We need the plate that closes a welded stand tier and joins it to the next one. Datum: the plate's centre. Four 80 mm square posts stand on it at (±410, ±410), with rails of the same tube between them, so the tubes' outer faces lie at ±450. The neighbouring plate has sixteen M16 positions on a square at ±475, five to a side at a pitch of 237.5. Nuts and spanners must reach them from outside the tubes. In a crash the robot above tips the joint with about 45 kN m. It stands indoors, and fitters handle the edges. Each stand takes three, so 600 a year.

The bolts set the outline. At ±475 they lie 25 outside the tubes, which leaves room for an M16 nut and the weld. A plate 1,000 square leaves 16 mm of metal outside each 17.5 hole.

The tipping moment pulls 45 / 0.95 = 47 kN on a row of five bolts, or 9.5 kN each. With a lever of 25 to the tube, a strip 237.5 wide and 20 thick bends at 15 MPa. I keep the 20 mm, because the plate must also stay flat when the tubes are welded on.

S235 welds without trouble, and a laser cuts the outline with no tooling; the holes are then drilled. The corners have a 5 mm radius and the edges are ground to a 0.5 chamfer for the fitters' hands. All holes are plain, so the plate can be used either way up.

The model, in FreeCAD:

```python
"""Tier plate."""

import FreeCAD as App
import Part
from FreeCAD import Vector

EDGE_BREAK = 0.5  # chamfer on a cut edge that a hand can meet
CLEARANCE = {3: 3.4, 4: 4.5, 5: 5.5, 6: 6.6, 8: 9, 10: 11, 12: 13.5, 16: 17.5, 20: 22}  # ISO 273, medium


def grid(xs, ys):
    return [(x, y) for x in xs for y in ys]


PLATE = 20
STAND_PLATE = 1000
BOLT_LINE = 475
BOLT_ROW = [BOLT_LINE * k / 2 for k in range(-2, 3)]
STAND_SPOTS = [spot for spot in grid(BOLT_ROW, BOLT_ROW) if BOLT_LINE in map(abs, spot)]


def rims(part):
    """The edges of the two outermost flat faces."""
    return [e for e in part.Edges if abs(e.CenterOfMass.z - PLATE / 2) > PLATE / 4]


def drill(part, spots, d):
    tools = [Part.makeCylinder(d / 2, PLATE + 2, Vector(x, y, -1)) for x, y in spots]
    return part.cut(tools)


def square_plate(side, spots, screw):
    plate = Part.makeBox(side, side, PLATE, Vector(-side / 2, -side / 2, 0))
    corners = [e for e in plate.Edges if abs(e.CenterOfMass.z - PLATE / 2) < PLATE / 4]
    plate = plate.makeFillet(5, corners)
    plate = plate.makeChamfer(EDGE_BREAK, rims(plate))
    return drill(plate, spots, CLEARANCE[screw])


def make_tier_plate():
    return square_plate(STAND_PLATE, STAND_SPOTS, 16)


result = make_tier_plate()
Part.show(result)
```
